Wire clippings fly about in front of a robot's cross beam, and its rails and belt need a cover. The difficulty is that the moving carriage reaches round this cover.

Datum: mid-span, on the flat front faces of the two posts that carry the beam. The posts are 25 mm wide and 390 mm apart inside. z = 0 is the middle of the carriage's opening.

The carriage's flat face runs 1.5 mm behind the datum plane. Its arms pass above and below, with inner faces at z = ±26. Parts of the head pass 4.5 mm in front. The moving parts stay within 190 mm of mid-span. Nothing can support the cover between the posts.

Someone will lean a finger on it: allow 10 N in the middle without touching the carriage. Quantity: 300 a year.

The cover spans freely between the posts inside a narrow gap, so its thickness decides. At 3.5 mm it leaves 1 mm to the head's parts in front. Even if its ends could turn freely at the screws, y = ±212 mm, a 50 x 3.5 mm aluminium strip, less its rounded edges and grooves, would bend 10 x 424³ / (48 x 69,000 x 167) = 1.4 mm under 10 N, just inside the 1.5 mm behind it. Screwed flat against the posts, which begin at y = ±195 mm, its ends hardly turn, and it bends about 10 x 390³ / (192 x 69,000 x 167) = 0.3 mm. A 1.5 mm steel sheet would bend about four times as far, over 1 mm, and leave less than 0.5 mm for its own bow.

The height of 50 mm leaves 1 mm to the carriage's arm above and below. The length of 436 mm ends 2 mm short of each post's outer edge.

It is one constant section, so I extrude it in 6063, saw it and drill four 3.4 mm holes for M3 screws into the posts, where the moving parts don't reach. The front edges are rounded to 2.5 mm, and seven shallow grooves run along the face.

The part in build123d (millimetres):

```python
"""Beam cover. The brief's datum lies at x = 181.5, y = 0, z = 386 here; +x points to the front, +z up."""

from build123d import *

def grid(first, second):
    return [(a, b) for a in first for b in second]


def pair(middle, half):
    return (middle - half, middle + half)


def row(start, pitch, count):
    return [start + pitch * k for k in range(count)]


CLEAR = {3: 3.4, 4: 4.5, 5: 5.5, 6: 6.6, 8: 9}
COLUMN_X = 149
COLUMN_W = 65
COLUMN_REAR, COLUMN_FRONT = pair(COLUMN_X, COLUMN_W / 2)
FASCIA_Z, FASCIA_T, FASCIA_HALF, FASCIA_RIBS = (361, 411), 3.5, 218, row(371, 5, 7)
FASCIA_SCREW_Y, FASCIA_SCREWS_Z = 212, (376, 401)
WAYS = {"+x": (1, 0, 0), "-x": (-1, 0, 0), "+y": (0, 1, 0), "-y": (0, -1, 0), "+z": (0, 0, 1), "-z": (0, 0, -1)}
DOWN = (Align.CENTER, Align.CENTER, Align.MAX)
CUT = Mode.SUBTRACT


def at(point, z, x=None):
    """A place at a point, with its own z and x along the ways named."""
    return Plane(point, x_dir=WAYS.get(x, x), z_dir=WAYS.get(z, z)).location


def on(way, level, spots):
    """Places on a face that looks along way; a spot gives the two other coordinates, in the order x, y, z."""
    k = "xyz".index(way[1])
    return [at((*spot[:k], level, *spot[k:]), way) for spot in spots]


def patch(us, vs, radius=0, mode=Mode.ADD):
    with Locations((sum(us) / 2, sum(vs) / 2)):
        if radius:
            RectangleRounded(abs(us[1] - us[0]), abs(vs[1] - vs[0]), radius, mode=mode)
        else:
            Rectangle(abs(us[1] - us[0]), abs(vs[1] - vs[0]), mode=mode)


def discs(spots, d, mode=CUT):
    with Locations(*spots):
        Circle(d / 2, mode=mode)


def round_off(sketch, corners, radius):
    fillet([sketch.vertices().sort_by_distance((*corner, 0))[0] for corner in corners], radius)


def holes(places, d, depth):
    with Locations(*places):
        Cylinder(d / 2, depth, align=DOWN, mode=CUT)


FASCIA_SCREWS = grid(pair(0, FASCIA_SCREW_Y), FASCIA_SCREWS_Z)

face = COLUMN_FRONT + FASCIA_T
with BuildPart() as cover:
    with BuildSketch(Plane.XZ) as section:
        patch((COLUMN_FRONT, face), FASCIA_Z)
        round_off(section, grid([face], FASCIA_Z), 2.5)
        discs(grid([face + 0.4], FASCIA_RIBS), 1.6)
    extrude(amount=FASCIA_HALF, both=True)
    holes(on("+x", face, FASCIA_SCREWS), CLEAR[3], FASCIA_T)

result = cover.part
```
